Each front leg of our field catapult is a 35 mm round tube with a 1.5 mm wall, and it folds about a single M8 screw. The tube can't hold that thread. Please design what goes inside its upper end.

Measure from the tube's end. Two M5 bolts cross the tube at 13 and 42 mm and clamp a channel to its outside. The M8 screw enters at 66 mm, square to those bolts, and reaches 17 mm into your part. A disc spring under its head keeps about 1 kN of pull on the thread, so that the leg turns with friction. Standing, the leg carries about 100 N.

The tube end should be closed against snow. The launcher works down to -20 °C, and we build 80 legs a year.

The tube's wall would hold little more than one turn of an M8 thread, so the thread needs solid metal behind it. I turn a plug from 6061-T6 bar, 31.7 mm in diameter, which leaves 0.15 mm of play all round in the 32 mm bore. The bolts hold it there.

It reaches 80 mm into the tube. That leaves 10 mm of metal beyond the M8 thread, whose centre is at 66 mm. The thread is 19 mm deep for 17 mm of screw, about two diameters of engagement. It is blind, so the far side of the plug stays whole. A bare thread wouldn't keep the disc spring's pull: folding turns the leg by about a quarter turn, which could back the screw out by 0.3 mm. So I set the screw in medium-strength thread locker. It is tightened to the spring's pull while the locker is wet, and left to cure before the leg is first folded. From then on the screw turns with the leg, and the rubbing is under its head.

Two 5.2 mm cross holes take the M5 bolts. With the plug inside, tightening them can't flatten the tube. A 2 mm cap of the tube's own diameter closes the end and sets the depth, which lines up all three holes. The inner end is chamfered by 1 mm to enter easily.

The model, in build123d:

```python
"""Leg plug, drawn upside down: z = 0 is the tube's upper end, and z runs down into the tube."""

import math
from build123d import *

X, Y, Z = Vector(1, 0, 0), Vector(0, 1, 0), Vector(0, 0, 1)
sin, cos, tan = ((lambda angle, f=f: f(math.radians(angle))) for f in (math.sin, math.cos, math.tan))
PITCH = {2: 0.4, 2.5: 0.45, 3: 0.5, 4: 0.7, 5: 0.8, 6: 1, 8: 1.25, 10: 1.5}
DRILL_POINT = 118
BOND = 0.15  # play all round in the tube's bore
LEG_D = 35
LEG_WALL = 1.5
LEG_STUB = 66
SHOE_BOLTS = (13, 42)
LEG_PLUG_LENGTH = 80
LEG_CAP = 2
LEG_THREAD = 19  # the M8 screw is set in it with medium-strength thread locker


def outline(*corners):
    """A flat face through corners (x, y), or (x, y, radius) where they are rounded."""
    points, ends = [Vector(c[0], c[1]) for c in corners], []
    for k, corner in enumerate(corners):
        p, a, b = points[k], (points[k - 1] - points[k]).normalized(), (points[(k + 1) % len(points)] - points[k]).normalized()
        if len(corner) == 2:
            ends.append((p, None, p))
            continue
        half, r = a.get_angle(b) / 2, corner[2]
        ends.append((p + a * r / tan(half), p + (a + b).normalized() * (r / sin(half) - r), p + b * r / tan(half)))
    edges = []
    for (start, middle, end), after in zip(ends, ends[1:] + ends[:1]):
        if middle is not None:
            edges.append(Edge.make_three_point_arc(start, middle, end))
        if (after[0] - end).length > 1e-6:
            edges.append(Edge.make_line(end, after[0]))
    face = Face(Wire(edges))
    return face if face.normal_at().Z > 0 else -face


def rod(a, b, d, d_end=None):
    a, b = Vector(a), Vector(b)
    base, length = Plane(a, z_dir=b - a), (b - a).length
    return Solid.make_cylinder(d / 2, length, base) if d_end in (None, d) else Solid.make_cone(d / 2, d_end / 2, length, base)


def cut(*solids):
    add(list(solids), mode=Mode.SUBTRACT)


def hole(start, way, d, depth, point=False):
    """A hole from start; with point, it ends in the drill's cone."""
    end = Vector(start) + way * depth
    cut(rod(start, end, d), *([rod(end, end + way * (d / 2 / tan(DRILL_POINT / 2)), d, 0)] if point else []))


def through(spots, way, d, reach=70):
    """Holes that run right through, both ways from their spots."""
    cut(*(rod(Vector(p) - way * reach, Vector(p) + way * reach, d) for p in spots))


def tapped(start, way, d, depth):
    """A blind thread, drilled three pitches deeper."""
    hole(start, way, d - PITCH[d], depth + 3 * PITCH[d], point=True)
    hole(start, way, d, depth)


def turn(*profile, at=(0, 0, 0)):
    """Revolves a half section (radius, z) about the upright through at."""
    revolve(Pos(at) * (Plane.XZ * outline(*profile)), Axis(at, Z))


SHOE_BOLT_SPOTS, SHOE_BOLT_HOLE = [(0, 0, z) for z in SHOE_BOLTS], 5.2
LEG_PLUG_D = LEG_D - 2 * LEG_WALL - 2 * BOND

r = LEG_PLUG_D / 2
with BuildPart() as plug:
    turn((0, -LEG_CAP), (LEG_D / 2, -LEG_CAP), (LEG_D / 2, 0), (r, 0), (r, LEG_PLUG_LENGTH - 1), (r - 1, LEG_PLUG_LENGTH), (0, LEG_PLUG_LENGTH))
    through(SHOE_BOLT_SPOTS, Y, SHOE_BOLT_HOLE)
    tapped((-r, 0, LEG_STUB), X, 8, LEG_THREAD)

result = plug.part
```
